Seal a small plastic cable outlet against the plastic cover of a motor's encoder, to IP67, with coolant outside.
- Outlet's foot: x from -7 to 12.5 mm, measured from the line of its two screws. It is 15 mm wide at the back and narrows from x = 8.5 to 9.4 mm at the front.
- Hard stops beside the seal leave 12.4 mm between them and hold the faces 1.15 mm apart.
- Wire port to be left open: x from -4 to 6, 7.2 mm wide.
- Both faces are as moulded; allow 0.1 mm of unevenness.
- The two M2.5 screws pull on nuts under only 0.9 mm of plastic, so the closing force must be low.
- 30,000 a year, up to 95 °C.

Uneven faces and a weak clamp decide this one. I cut it from soft NBR sheet with a steel-rule die, which suits a flat ring.

At 1.5 mm thick it is squeezed by 0.35 mm, or 23 %. If the faces are 0.1 mm out, the squeeze still lies between 17 and 30 %. A 1.2 mm sheet would have only 0.05 mm of squeeze and could lose it altogether.

The force grows with the area, so I don't fill the foot. The gasket is a band 2 mm wide that follows the foot's two ends and the stops. It is 12 mm wide over all, which leaves 0.2 mm to the stop on each side, and runs the foot's full 19.5 mm, with the same narrowed front. The opening inside it is 8 mm wide and clears the port.

CAD program (build123d, mm):

```python
"""Signal gasket."""

from build123d import *

FLANGE = 60
PLAY = 0.1
RAIL_INSIDE = 1.3
GASKET_W = 2  # the band of an outlet's gasket
SIGNAL_SCREWS = 15
SIGNAL_BACK = -7
SIGNAL_FRONT = 12.5
SIGNAL_W, SIGNAL_NOSE_W, SIGNAL_BODY_W, SIGNAL_SHOULDER, SIGNAL_EAR = 21.2, 9.4, 15, 8.5, 3.4
SIGNAL_GASKET_T = 1.5


def mirrored_outline(points, radius):
    """An outline that is symmetric about x, from its half at +y, with round corners."""
    with BuildSketch() as outline:
        Polygon(*[(x, -y) for x, y in points], *points[::-1], align=None)
        fillet(outline.vertices(), radius)
    return outline.sketch


def signal_foot_outline():
    return mirrored_outline([(SIGNAL_BACK, SIGNAL_BODY_W / 2), (-SIGNAL_EAR, SIGNAL_W / 2), (SIGNAL_EAR, SIGNAL_W / 2), (SIGNAL_SHOULDER, SIGNAL_BODY_W / 2), (SIGNAL_FRONT, SIGNAL_NOSE_W / 2)], 1)


def between_rails(foot, spacing):
    with BuildSketch() as outline:
        add(foot)
        Rectangle(FLANGE, spacing - 2 * RAIL_INSIDE - 4 * PLAY, mode=Mode.INTERSECT)
    return outline.sketch


outline = between_rails(signal_foot_outline(), SIGNAL_SCREWS)
thickness = SIGNAL_GASKET_T

with BuildPart() as gasket:
    with BuildSketch():
        add(outline)
        offset(amount=-GASKET_W, mode=Mode.SUBTRACT)
    extrude(amount=thickness)

result = gasket.part
```
